Each drawer of a glamorous bedroom dresser needs a sparkling handle, 36,000 a year in all. It is fixed to a flat drawer front 15.5 mm thick through two 5 mm holes on 128 mm centres, by M4 x 25 screws from inside.

Four fingers must fit behind it, with at least 15 mm of depth. It has to survive repeated 150 N tugs at its middle, and I would design for 200 N. The decoration is a row of round glass stones 9 mm across, whose conical backs are 2.5 mm deep. The handle may project 35 mm from the front and be 180 mm long. Bare hands touch every edge, and the finish must look like polished metal.

A curved bar with a row of stone seats is costly to machine but natural to die-cast, so I choose zinc, tumbled and chrome plated.

The handle is 160 mm long and bows from 19 mm high at the ends to 28 mm in the middle. Twelve seats at 13 mm pitch fill its face. Behind the bar the fingers have about 116 mm of length and 17 to 20 mm of depth.

The inner arch is flatter than the outer bow, which makes the bar 8 mm deep in the middle and 6 mm at the legs. The seats cut into the bar where bending is greatest. Taken as simply supported over 118 mm, 200 N gives 60 to 70 MPa at the nearest seat; zinc bears about 80 under repeated loads.

Each leg is cored beside its screw to avoid a heavy lump that would cast porous. The thread is 12 mm deep, and the screw uses 9.5 mm of it. Sides have 1.5 degrees of draft. The outer edges are rounded to 0.8 mm, and tumbling eases the rest.

The part in FreeCAD (millimetres):

```python
"""Pull."""

import FreeCAD as App
import Part
from FreeCAD import Vector
from math import asin, degrees, radians, tan

PULL_L, PULL_W, PULL_END, PULL_CROWN, PULL_BAR, PULL_LEG, PULL_DRAFT, PULL_ROUND = 160, 13.5, 19, 28, 8, 21, 1.5, 0.8
ARCH_R = 600  # flatter than the bow, so that the bar is deepest in the middle and 6 deep at the legs
PULL_CENTRES = 128
PULL_SCREW = 4
PULL_TAP_DRILL = 3.3
PULL_THREAD = 12
PULL_DRILL = 18
PULL_CORE, PULL_WALL = 9, 2.25
STONES, STONE_PITCH, STONE_D, STONE_SEAT = 12, 13, 9, 2.5
BOW_R = (PULL_L ** 2 / 4 + (PULL_CROWN - PULL_END) ** 2) / (2 * (PULL_CROWN - PULL_END))
BOW_Z = PULL_CROWN - BOW_R


def across(radius, z):
    """A cylinder that runs through the pull's width."""
    return Part.makeCylinder(radius, 2 * PULL_W, Vector(0, PULL_W, z), Vector(0, -1, 0))


def prism(points, run):
    """The polygon through the points, extruded along run."""
    return Part.Face(Part.makePolygon(points + points[:1])).extrude(run)


def drafted_block(length, width, height, draft, radius=1.5):
    """A block on the XY plane with round corners, narrowing upwards."""
    inset = height * tan(radians(draft))
    x, y = length / 2, width / 2
    cx, cy = x - radius, y - radius
    lengthwise = prism(
        [Vector(-x, -cy, 0), Vector(x, -cy, 0), Vector(x - inset, -cy, height), Vector(inset - x, -cy, height)],
        Vector(0, 2 * cy, 0),
    )
    crosswise = prism(
        [Vector(-cx, -y, 0), Vector(-cx, y, 0), Vector(-cx, y - inset, height), Vector(-cx, inset - y, height)],
        Vector(2 * cx, 0, 0),
    )
    corner = Part.makeCone(radius, radius - inset, height, Vector(0, 0, 0), Vector(0, 0, 1), 90)
    corners = [
        corner.rotated(Vector(0, 0, 0), Vector(0, 0, 1), 90 * k).translated(Vector(px, py, 0))
        for k, (px, py) in enumerate([(cx, cy), (-cx, cy), (-cx, -cy), (cx, -cy)])
    ]
    return lengthwise.multiFuse([crosswise] + corners).removeSplitter()


def round_top(shape):
    """Fillet the edges of the topmost face."""
    top = max(shape.Faces, key=lambda face: face.CenterOfMass.z)
    return shape.makeFillet(PULL_ROUND, top.Edges)


def pull_arch():
    """The room for the fingers, between the pull's legs."""
    half = PULL_L / 2 - PULL_LEG
    top = half - PULL_CROWN / tan(radians(87))
    under_bar = across(ARCH_R, PULL_CROWN - PULL_BAR - ARCH_R)
    arch = prism(
        [
            Vector(-half, PULL_W, 0),
            Vector(half, PULL_W, 0),
            Vector(top, PULL_W, PULL_CROWN),
            Vector(-top, PULL_W, PULL_CROWN),
        ],
        Vector(0, -2 * PULL_W, 0),
    ).common(under_bar)
    upper = [e for e in arch.Edges if e.BoundBox.YLength > PULL_W and e.BoundBox.ZMin > 1]
    return arch.makeFillet(3, upper)


def pull_core():
    """The core of the leg at +X."""
    depth = PULL_END - STONE_SEAT - PULL_WALL
    core = round_top(drafted_block(PULL_CORE, PULL_CORE, depth, 2))
    return core.translated(Vector((PULL_L - PULL_CORE - 2 * PULL_WALL) / 2, 0, 0))


def make_stone():
    """The conical seat of a stone, run on a little above the bow."""
    above = 0.5
    rim = STONE_D / 2 + above * (STONE_D / 2 - 0.5) / STONE_SEAT
    return Part.makeCone(0.5, rim, STONE_SEAT + above, Vector(0, 0, -STONE_SEAT))


def pull_casting():
    bow = across(BOW_R, BOW_Z)
    pull = drafted_block(PULL_L, PULL_W, PULL_CROWN + 1, PULL_DRAFT).common(bow)
    pull = round_top(pull).cut(pull_arch())
    stone = make_stone().translated(Vector(0, 0, PULL_CROWN))
    for k in range(STONES):
        angle = degrees(asin((k - (STONES - 1) / 2) * STONE_PITCH / BOW_R))
        pull = pull.cut(stone.rotated(Vector(0, 0, BOW_Z), Vector(0, 1, 0), angle))
    # the legs are cored
    core = pull_core()
    return pull.cut(core).cut(core.rotated(Vector(0, 0, 0), Vector(0, 0, 1), 180))


result = pull_casting()
for x in (-PULL_CENTRES / 2, PULL_CENTRES / 2):
    result = result.cut(Part.makeCylinder(PULL_TAP_DRILL / 2, PULL_DRILL, Vector(x, 0, 0)))
    result = result.cut(Part.makeCylinder(PULL_SCREW / 2, PULL_THREAD, Vector(x, 0, 0)))

Part.show(result)
```
